- Carries the turning head of a bench stand and, when the stand is lifted, its base. Heights are from the top face of the upper bearing.
- Two bearings of 8 mm bore must slide on: the upper one's inner ring is 10.6 mm across; the lower one's underside is at −59 mm. An O-ring of 8 mm bore rubs between them.
- An M6 washer and lock nut below need 0.5 mm of end play and must not clamp the bearings.
- A plastic column grips a 10 mm diameter and rests on a 3 × 16 mm spring pin at +8.5 mm.
- A handle with an M6 brass bush, 12.7 mm long, seats at +207.5 mm with 600 N of clamp. Its bore ends at +223 mm.
- Loads: 25 N down, 60 N of lift, and 1,800 N mm of bending from a hand on the head.
- Water and ethanol may reach it. 10,000 a year.

The column wants 10 mm and the bearings 8, so I turn the spindle from 10 mm bar. Stainless 303 cuts freely and stands the wet.

The step from 10 mm to the journal rests on the upper bearing's inner ring. One journal of 7.98 mm, within 0.01 mm, serves both bearings and lets them slide. It is 59.5 mm long where the bearings span 59. The washer and nut therefore tighten on the journal's end and leave the 0.5 mm of play. A 1 mm plain land centres the washer.

At the top, the bar's shoulder is the handle's seat, so the clamp is metal on metal. Both M6 ends are 12 mm long with a relief of 4.6 mm, where 600 N makes 600 / 16.6 = 36 MPa. Bending gives 1,800 / 50 = 36 MPa in the journal, and about as much beside the cross hole. All are low for this steel. The 3 mm cross hole is drilled afterwards in a jig.

CAD program (CadQuery, mm):

```python
"""Spindle. A land centres the washer, and the journal slides into both 8 mm bearings.
The heights named ..._Z are from the bench, where the upper bearing's top face is at 134.
The solid stands upright with its lower end at z = 0, which puts that face at z = 71.5."""

import cadquery as cq

TOP_BEARING = (8, 16, 10.6, 5)
TOP_BEARING_Z = 129
LOW_BEARING_Z = 75
BAR_D = 10
JOURNAL_D = 7.98
THREAD_D = 6
THREAD_L = 12
RELIEF_D, RELIEF_W, END_BREAK, END_PLAY = 4.6, 2, 0.7, 0.5
PIN_D = 3
PIN_Z = 142.5
WASHER_LAND = 1
NUT_SEAT_Z = LOW_BEARING_Z - END_PLAY
SHOULDER_Z = TOP_BEARING_Z + TOP_BEARING[3]
HANDLE_SEAT_Z = 341.5  # the handle's bush tightens on this shoulder, metal on metal
SPINDLE_Z, SPINDLE_TOP = NUT_SEAT_Z - THREAD_L, HANDLE_SEAT_Z + THREAD_L


def thread_outline(length):
    """An ISO metric M6 end with its relief"""
    thread, relief = THREAD_D / 2, RELIEF_D / 2
    return [(0, 0), (thread - END_BREAK, 0), (thread, END_BREAK), (thread, length - RELIEF_W), (relief, length - RELIEF_W), (relief, length)]


bar, journal, land = BAR_D / 2, JOURNAL_D / 2, THREAD_L - WASHER_LAND
length, seat, shoulder = (z - SPINDLE_Z for z in (SPINDLE_TOP, HANDLE_SEAT_Z, SHOULDER_Z))
outline = [
    *thread_outline(land), (THREAD_D / 2, land), (THREAD_D / 2, THREAD_L), (journal - 0.3, THREAD_L), (journal, THREAD_L + 1), (journal, shoulder), (bar, shoulder),
    (bar, seat - END_BREAK), (bar - END_BREAK, seat), *[(r, length - z) for r, z in reversed(thread_outline(THREAD_L))],
]
spindle = cq.Workplane("XZ").polyline(outline).close().revolve(360, (0, 0), (0, 1))
pin_hole = cq.Workplane("XZ", origin=(0, 0, PIN_Z - SPINDLE_Z)).circle(PIN_D / 2).extrude(BAR_D, both=True)

result = spindle.cut(pin_hole)
```
